- Four air muscles lie over the back of a glove and swell to 12 mm each time they fill. This part keeps their braided sleeves off the stitches below.
- It lies on a flat ledge inside a frame. The ledge is 6 mm wide and runs round an open window, 46 mm long, with the glove's cloth 4.5 mm below the ledge's top. Datum: the front face of the frame's front bar, and the frame's centre line. A low lip of the frame reaches 2.5 mm further forward.
- Front bar's rear face: x = 6. Rear bar's front face: x = 64.
- Side strips' inner faces: y = ±35.8 at x = 6, narrowing to ±28.6 at x = 64.
- Four round screw pads, 8.9 mm across, stand up through the ledge at x = 9.5 and y = −28.1, −8.6, 10.9 and 30.4. Each is joined to the front bar by a neck as wide as the pad, which lies in line with its muscle and so slants by up to 7.4°.
- The muscles' axes are only about 6.5 mm above the ledge at the rear bar.
- Load: light rubbing, indoors, near a sweaty hand.
- 10 a year.

At the rear bar a full muscle reaches 6 mm below its axis, and the axis is about 6.5 mm above the ledge. The cover has to fit in the half millimetre between, so I use self-adhesive copper foil of 0.05 mm. It gives the braid a smooth face to slide on and needs no fastener. Over the window nothing lies under it, and bare glue could catch the glove's cloth, so the backing paper must stay on there and come off only over the ledge.

The outline follows the frame with 0.25 mm of play: 57.5 mm long, 70 mm wide in front and 57 mm behind. It is cut flat by laser, with no bends.

Each screw pad gets a notch 9.9 mm wide with cut corners, which clears the round of the pad by about 0.5 mm. The slanting necks come closer: at y = −28.1 the notch clears the neck by only 0.2 mm, so the foil is lined up on that notch first. The notch at y = 30.4 would leave a sliver of 0.1 mm beside the side strip, running out to nothing, so I open it to the edge.

The model, in CadQuery:

```python
"""Copper sheet. It lies on the frame's ledge, up to the front bar, and keeps the swelling braids off the stitches."""

import math
import cadquery as cq

PLAY = 0.25  # clearance in the seats of printed, moulded and laser-cut pieces
GUIDE_PITCH, GUIDE_MIDDLE, RING_PITCH = 21, 1.5, 15
FINGERS = {name: (GUIDE_MIDDLE + k * GUIDE_PITCH, k * RING_PITCH) for name, k in (
    ("index", -1.5),
    ("middle", -0.5),
    ("ring", 0.5),
    ("little", 1.5))}
PLATE_HALF = 41
PLATE_TAPER = 7
BAR_WIDTH = 6
STRIP_WIDTH = 4.5
WRIST_BAR_X = 64
WRIST_BAR_BACK = WRIST_BAR_X + BAR_WIDTH
FOIL = 0.05  # self-adhesive copper foil
KEEL_BOSS_D = 8.4
SCREW_X = 9.5
FOIL_FROM, FOIL_TO, FOIL_INSET, FOIL_NOTCH = BAR_WIDTH + PLAY, WRIST_BAR_X - PLAY, STRIP_WIDTH + PLAY, KEEL_BOSS_D + 6 * PLAY
GUIDE_X = -10.5


def edge_y(x):
    """Half the width of the frame."""
    return PLATE_HALF - x * math.tan(math.radians(PLATE_TAPER))


def keel_place(name):
    """The middle of a screw pad."""
    guide, ring = FINGERS[name]
    slant = math.atan2(ring - guide, WRIST_BAR_BACK - GUIDE_X)
    return SCREW_X, guide + (SCREW_X - GUIDE_X) * math.tan(slant)


KEELS = [keel_place(name) for name in FINGERS]


def foil_corners():
    """Clockwise, with a notch for each screw pad; the last notch is open to the edge."""
    half, cut = FOIL_NOTCH / 2, FOIL_NOTCH / 5
    side = [(FOIL_FROM, -half), (SCREW_X + cut, -half), (SCREW_X + half, -cut)]
    notches = [(x, keel_y + y) for _, keel_y in KEELS for x, y in side + [(x, -y) for x, y in side[::-1]]]
    front, *others = ((x, way * (edge_y(x) - FOIL_INSET)) for x, way in ((FOIL_FROM, -1), (SCREW_X + half, 1), (FOIL_TO, 1), (FOIL_TO, -1)))
    return [front, *notches[:-len(side)], *others]


result = cq.Workplane("XY").polyline(foil_corners()).close().extrude(FOIL)
```
